- Closes the service opening behind a robot arm's shoulder drive, and completes the shoulder's rounded shape.
- Datum: the opening's flat rim, a teardrop about 168 × 115 mm, with the shoulder axis passing through it.
- The casting has four M3 threads, 9.5 mm inside the rim: one pair 28 mm above the axis, one pair 62 mm below.
- A soft gasket, 1 mm thick, lies on the rim and should be squeezed by a fifth.
- Underneath, plugs stand up to 39 mm above the rim, and a cable loop near the axis up to about 47 mm.
- It carries no working load, but visitors touch and knock it.
- Splashes, IP54. It comes off for service.
- 200 a year for at least five years, all alike in colour.

This is a light cover with a double-curved outside, wanted in one colour for years. I mould it in PC-ABS, which takes knocks. A 2.5 mm wall follows the casting's skin and rises about 55 mm over the rim, which leaves the cable loop free.

Tightening four screws on a soft gasket would squeeze it unevenly. So each Ø10 boss ends in a Ø7 foot that stands 0.8 mm below the cap's edge and meets the casting. The 1 mm gasket is then always pressed to 0.8 mm.

The screw heads sit in wells on a 3 mm floor, out of reach of sleeves and fingers. An M3 × 10 screw has 7 mm left for the casting. Bosses and wells widen upward with 1° of draft, so the mould's pins release.

The model, in build123d:

```python
"""Shoulder cap."""

import math
from dataclasses import dataclass
from functools import cache
from build123d import *

SHOULDER_ROWS = (
    (-7, 58, -7, -58, 58, 0), (-19, 58, -12, -58, 58, 0), (-45, 58, -16, -58, 58, 0), (-79, 61, -19, -58, 58, 0),
    (-115, 46, -21, -60, 58, 0), (-128, 10, -21, -65, 57, 0), (-115, -41, -17, -68, 57, 0), (-95, -86, -3, -69, 55, 8),
    (-77, -119, 34, -74, 56, 16), (-65, -139, 61, -110, 63, 6), (-64, -149, 64, -143, 64, 0), (-64, -157, 64, -157, 64, 0))
CAP_WALL, CAP_GAP, CAP_SCREW_IN = 2.5, 0.8, 9.5
CAP_BOSS, CAP_FOOT, CAP_WELL, CAP_FLOOR = 10, 7, 6.2, 3
DRAFT = 1
PITCH = {3: 0.5, 4: 0.7, 5: 0.8, 6: 1, 8: 1.25, 10: 1.5}
CLEAR = {3: 3.4, 4: 4.5, 6: 6.6, 8: 9}
TAP_DRILL = {3: 2.5, 4: 3.3, 5: 4.2, 6: 5, 8: 6.8, 10: 8.5}
DRILL_POINT = math.tan(math.radians(20))  # of a 140 degree drill, for each mm of radius
UP = (Align.CENTER, Align.CENTER, Align.MIN)


@dataclass(frozen=True)
class Holes:
    """A pattern of holes that enter at height z and run down, or up if way is 1. kind: drill, tap, ream or flat."""
    name: str
    spots: list
    z: float
    d: float
    depth: float
    kind: str = "drill"
    blind: bool = False
    way: int = -1

    @property
    def drilled(self):
        """Diameter and depth of the drill that goes first."""
        if self.kind == "tap":
            return TAP_DRILL[self.d], self.depth + 2 * PITCH[self.d] * self.blind
        return (round(self.d - 0.2, 1), self.depth + 0.8 * self.blind) if self.kind == "ream" else (self.d, self.depth)


@dataclass(frozen=True)
class Cap:
    """The plane that parts a cap from its link, with x toward the cap's tip, and the stations of its two pairs of screws."""
    at: tuple
    facing: float
    tip: int
    stations: tuple

    @property
    def plane(self):
        out = Vector(polar(1, self.facing)[0], 0, polar(1, self.facing)[1])
        along = Vector(-out.Z, 0, out.X)
        return Plane((self.at[0], 0, self.at[1]), along if along.Z * self.tip > 0 else -along, out)


@dataclass(frozen=True)
class Link:
    rows: tuple
    wall: float
    caps: tuple


SHOULDER_LINK = Link(SHOULDER_ROWS, 4.5, (Cap((-69, 0), 173, -1, (-28, 62)),))


def polar(r, angle):
    return r * math.cos(math.radians(angle)), r * math.sin(math.radians(angle))


def chamfered(outline):
    """The corners of an outline; a third number at a corner is its chamfer."""
    points = []
    for before, corner, after in zip(outline[-1:] + outline[:-1], outline, outline[1:] + outline[:1]):
        for other in (before, after) if len(corner) == 3 else ():
            part = corner[2] / math.dist(other[:2], corner[:2])
            points.append(tuple(c + (o - c) * part for c, o in zip(corner[:2], other[:2])))
        points += [corner] * (len(corner) == 2)
    return points


def half_section(outline):
    """The face to revolve about Z, from corners (diameter, z)."""
    return Face(Wire.make_polygon([(d / 2, 0, z) for d, z in chamfered(outline)]))


def turned(outline, plane=Plane.XY):
    return plane * Solid.revolve(half_section(outline), 360, Axis.Z)


def drill(*patterns, plane=Plane.XY):
    """Cuts the patterns into the part that is being built."""
    for h in patterns:
        d, deep = h.drilled
        steps = [(0, -0.01), (h.d, -0.01), (h.d, h.depth)] + [(d, h.depth), (d, deep)] * (deep > h.depth) + [(0, deep + h.blind * d / 2 * DRILL_POINT)]
        tool = turned([(across, h.z + h.way * along) for across, along in steps])
        add([plane.location * Pos(x, y) * tool for x, y in h.spots], mode=Mode.SUBTRACT)


def fair(rows, k):
    """The row at place k along the cubic B-spline that the rows span."""
    i = min(int(k), len(rows) - 2)
    t = k - i
    rows = [[2 * a - b for a, b in zip(rows[0], rows[1])], *rows, [2 * a - b for a, b in zip(rows[-1], rows[-2])]]
    weights = ((1 - t) ** 3, 3 * t**3 - 6 * t * t + 4, -3 * t**3 + 3 * t * t + 3 * t + 1, t**3)
    return [sum(w * v for w, v in zip(weights, column)) / 6 for column in zip(*rows[i:i + 4])]


def pipe_section(rows, k, wall):
    """Half of the section at place k, a wall's thickness inside the skin."""
    row, behind, ahead = (fair(rows, min(max(k + step, 0), len(rows) - 1)) for step in (0, -0.05, 0.05))
    ends = [Vector(row[i], 0, row[i + 1]) for i in (0, 2)]
    inward = [Vector(ahead[i + 1] - behind[i + 1], 0, behind[i] - ahead[i]).normalized() for i in (0, 2)]
    hand = math.copysign(1, inward[0].dot(ends[1] - ends[0]))
    first, second = ends[0] + inward[0] * wall * hand, ends[1] - inward[1] * wall * hand
    half, full = row[4] - wall, row[5] / 100
    points = [(first + second) / 2 + (first - second) / 2 * c + Vector(0, half * s * (1 + full * c), 0) for c, s in (polar(1, 18 * j) for j in range(11))]
    ways = [Vector(0, half * way * (1 + full * way) * math.pi / 10, 0) for way in (1, -1)]
    return Wire([Edge.make_spline(points, ways, parameters=list(range(11)), scale=False)])


@cache
def skin(rows, wall=0.0):
    """A link's outer body with its caps, or with a wall the room inside it: half is lofted, and mirrored."""
    sections = [pipe_section(rows, k / 3, wall) for k in range(3 * len(rows) - 2)]
    side = Shell.make_loft(sections).face()
    ends = [Face(Wire([end.edge(), end.edge().mirror(Plane.XZ)])) for end in (sections[0], sections[-1])]
    return Solid(Shell([side, side.mirror(Plane.XZ), *ends])).fix()


def slab(plane, z0, z1, across=260):
    return plane * Solid.make_box(across, across, z1 - z0, Plane((-across / 2, -across / 2, z0)))


def crown(link, cap, wall, above):
    """What of a skin stands above a cap's plane, set down on that plane."""
    return cap.plane.to_local_coords(skin(link.rows, wall)) & slab(Plane.XY, above, 90)


@cache
def rim(link, cap):
    """Points round the line where the cap's plane meets the skin, in that plane, each with its inward normal."""
    edge = crown(link, cap, 0, 0).faces().filter_by(GeomType.PLANE)[0].edges().sort_by(Axis.Y)[-1]
    half = [(edge @ (k / 20), edge % (k / 20)) for k in range(21)]
    half = [(Vector(p.X, p.Y), Vector(t.Y, -t.X) * math.copysign(1, half[-1][0].X - half[0][0].X)) for p, t in half]
    return half + [(Vector(p.X, -p.Y), Vector(n.X, -n.Y)) for p, n in half[-2:0:-1]]


def cap_screws(link, cap):
    line = [p + n * CAP_SCREW_IN for p, n in rim(link, cap)[:21]]
    half = [(x, round(a.Y + (b.Y - a.Y) * (x - a.X) / (b.X - a.X), 1)) for x in cap.stations for a, b in zip(line, line[1:]) if (a.X - x) * (b.X - x) <= 0]
    return [(x, y * side) for x, y in half for side in (1, -1)]


def drafted(d, z0, z1, spots):
    """Round pins that widen upward by the mould's draft."""
    return [Solid.make_cone(d / 2, d / 2 + (z1 - z0) * math.tan(math.radians(DRAFT)), z1 - z0, Plane((x, y, z0))) for x, y in spots]


def cap_room(link, cap):
    return crown(link, cap, CAP_WALL, -1).cut(*drafted(CAP_BOSS, -2, 70, cap_screws(link, cap)))


link = SHOULDER_LINK
index = 0

cap = link.caps[index]
screws = cap_screws(link, cap)
with BuildPart() as shell:
    add(crown(link, cap, 0, CAP_GAP))
    add(cap_room(link, cap), mode=Mode.SUBTRACT)
    with Locations(screws):
        Cylinder(CAP_FOOT / 2, CAP_GAP, align=UP)  # feet set the gasket's squeeze
    add(drafted(CAP_WELL, CAP_FLOOR, 70, screws), mode=Mode.SUBTRACT)
    drill(Holes("screws", screws, CAP_FLOOR, CLEAR[3], CAP_FLOOR))

result = shell.part
```
